- Body of a small two-legged robot: joins both legs, a swinging battery mast's servo and an electronics guard.
- Datum: midway between the hip axes, at the hip servos' mid-height; x sideways, y back, z up.
- Leg brackets: flat faces at x = ±23, M2.5 screws entering from outside at y = ±4.95, z = 4.95 and −15.
- Mast servo case: x ±10, y −25.5 to 15, z −20 to 20. Output forward at x = 0, z = 10; 13 mm boss and stub behind. M2 threads in the rear at x = ±7, z = −3 and −17; in front at x = 0, same heights. It is lowered in from above.
- Guard behind: M2.5 bolts at x = ±15, z = 4 and −16.
- Two 4.8 mm cable ties pass round servo and body at x = ±9.
- Under the ties a 2 mm cap lies on the servo, its top at z = 22. Its skirts, 41 mm wide outside, hang between the side walls down to z = 9.
- The mast's arm sweeps at y = −30.75; stay behind it. Between arm and servo a 20 mm disc turns about x = 0, z = 10, back to y = −28.25, and a 13 mm boss on the servo's front reaches y = −26.5; clear both.
- Each servo can stall at 1.4 N m.
- Indoor use, 20 a year, no welding.

Three servos meet here, and their positions must agree without welding. I fold one cross-shaped blank of 2 mm 5052 into a floor, two side walls, a back plate and a front tab. Laser cutting and bending needs no dedicated press tool.

The four rear screws alone locate the mast servo. They lie 9.9 mm from their centre, so a stall puts 1400 / (4 × 9.9) = 35 N on each. The two front holes are 2.7 mm for M2 screws, wide enough not to fight the rear ones. The floor is 4 mm below the case for the same reason.

The leg screws enter from outside, so the walls have 4.2 mm holes for clinch nuts; nobody has to hold a nut beside the servo. These and the servo's holes are drilled after bending, in one jig, so that bend error does not move them.

A 14 mm slot, open at the top of the back plate, lets the servo's boss and stub drop in. The tab narrows to a 12 mm tongue so that the ties pass on both sides.

The part in CadQuery (millimetres):

```python
"""Pelvis frame. Floor and side walls; the mast servo is screwed to a plate behind, which carries the guard too, and to a tab in front."""

import math
import cadquery as cq

SERVO_H = 40.5
SERVO_NOSE = 10
CASE_HOLES_AT = 20
SHEET = 2
BEND_R = 2  # one thickness, the least that 5052 takes
FORK_PLAY = 0.3  # a servo slides in along one arm; the other stands this far off until its screws draw it in
HOLDER_SPAN = SERVO_H + FORK_PLAY + 2 * SHEET
HOLE_CIRCLE = 14
CLEAR_M2 = 2.4
CLEAR_M25 = 2.9
BOLT_R = HOLE_CIRCLE / 2
GRID, OUTER = BOLT_R * math.sqrt(0.5), 15
FRONT_HOLES = [(CASE_HOLES_AT + u * BOLT_R, v * BOLT_R) for u, v in ((0, -1), (0, 1), (-1, 0), (1, 0))]
REAR_HOLES = [(CASE_HOLES_AT + u * BOLT_R, v * BOLT_R) for u, v in ((-1, -1), (1, 1), (-1, 1), (1, -1))]
PELVIS_W, PELVIS_FLOOR = 46, -26
PIVOT_Z, SERVO_FRONT = 10, -25.5
PELVIS_TOP = PIVOT_Z + SERVO_NOSE + SHEET
SERVO_BACK = SERVO_FRONT + SERVO_H
TAB_Y = SERVO_FRONT - FORK_PLAY
PELVIS_FRONT, PELVIS_BACK = TAB_Y + BEND_R, SERVO_BACK - BEND_R
WALL_TOP = 20
TAB_W, TAB_SHOULDER, TONGUE_W, TAB_TOP = 22, -13, 12, 2
TAB_SCREWS, TAB_HOLE = FRONT_HOLES[2:], 2.7  # the four rear screws alone locate the mast servo, and the tab's two float in wider holes
BACK_W = 37
BACK_SLOT = 14
HIP_BOLTS = [(u * GRID, z) for u in (-1, 1) for z in (GRID, -OUTER)]
CLINCH_HOLE = 4.2
GUARD_BOLTS = [(u * 15, z) for u in (-1, 1) for z in (4, -16)]


def channel(plane, span, web, tips):
    """A bent U on the plane: the web's outer face at x = web, the arms out to x = tips, span wide outside."""
    outer, inner = span / 2, span / 2 - SHEET
    bend = BEND_R + SHEET
    return (
        cq.Workplane(plane)
        .moveTo(tips, -outer)
        .lineTo(web + bend, -outer)
        .tangentArcPoint((web, bend - outer), relative=False)
        .lineTo(web, outer - bend)
        .tangentArcPoint((web + bend, outer), relative=False)
        .lineTo(tips, outer)
        .lineTo(tips, inner)
        .lineTo(web + bend, inner)
        .tangentArcPoint((web + SHEET, inner - BEND_R), relative=False)
        .lineTo(web + SHEET, BEND_R - inner)
        .tangentArcPoint((web + bend, -inner), relative=False)
        .lineTo(tips, -inner)
        .close()
    )


def tab_outline():
    """Across and up, from the floor's underside. The ties pass on both sides of its tongue."""
    points = [
        (-TAB_W / 2, PELVIS_FLOOR),
        (TAB_W / 2, PELVIS_FLOOR),
        (TAB_W / 2, TAB_SHOULDER),
        (TONGUE_W / 2, TAB_SHOULDER),
        (TONGUE_W / 2, TAB_TOP),
        (-TONGUE_W / 2, TAB_TOP),
        (-TONGUE_W / 2, TAB_SHOULDER),
        (-TAB_W / 2, TAB_SHOULDER),
        (-TAB_W / 2, PELVIS_FLOOR),
    ]
    return cq.Sketch().polygon(points).vertices("not <Y").fillet(SHEET)


across = cq.Plane(origin=(0, PELVIS_FRONT, 0), xDir=(0, 0, 1), normal=(0, 1, 0))
along = cq.Plane(origin=(0, (TAB_Y + SERVO_BACK) / 2, 0), xDir=(0, 0, 1), normal=(1, 0, 0))
front = cq.Workplane("XZ", origin=(0, PELVIS_FRONT, 0))
back = cq.Workplane("XZ", origin=(0, SERVO_BACK, 0))

tab = front.placeSketch(tab_outline()).extrude(2 * SHEET + BEND_R)
around_tab = front.rect(2 * PELVIS_W, 4 * PELVIS_W).extrude(2 * SHEET + BEND_R).cut(tab)

frame = (
    channel(along, HOLDER_SPAN, PELVIS_FLOOR, PELVIS_TOP)
    .extrude(BACK_W / 2, both=True)
    .cut(around_tab)
    .union(channel(across, PELVIS_W, PELVIS_FLOOR, WALL_TOP).extrude(PELVIS_BACK - PELVIS_FRONT))
)

slot = (
    back.center(0, PELVIS_TOP)
    .slot2D(2 * (PELVIS_TOP - PIVOT_Z) + BACK_SLOT, BACK_SLOT, 90)
    .extrude(-SHEET)
)
guard_holes = back.pushPoints(GUARD_BOLTS).circle(CLEAR_M25 / 2).extrude(-SHEET)
rear_holes = (
    back.pushPoints([(y, PIVOT_Z - x) for x, y in REAR_HOLES])
    .circle(CLEAR_M2 / 2)
    .extrude(-SHEET)
)
tab_holes = (
    cq.Workplane("XZ", origin=(0, TAB_Y, 0))
    .pushPoints([(y, PIVOT_Z - x) for x, y in TAB_SCREWS])
    .circle(TAB_HOLE / 2)
    .extrude(SHEET)
)
hip_holes = cq.Workplane("YZ").pushPoints(HIP_BOLTS).circle(CLINCH_HOLE / 2).extrude(PELVIS_W, both=True)

result = frame.cut(slot).cut(guard_holes).cut(rear_holes).cut(tab_holes).cut(hip_holes)
```
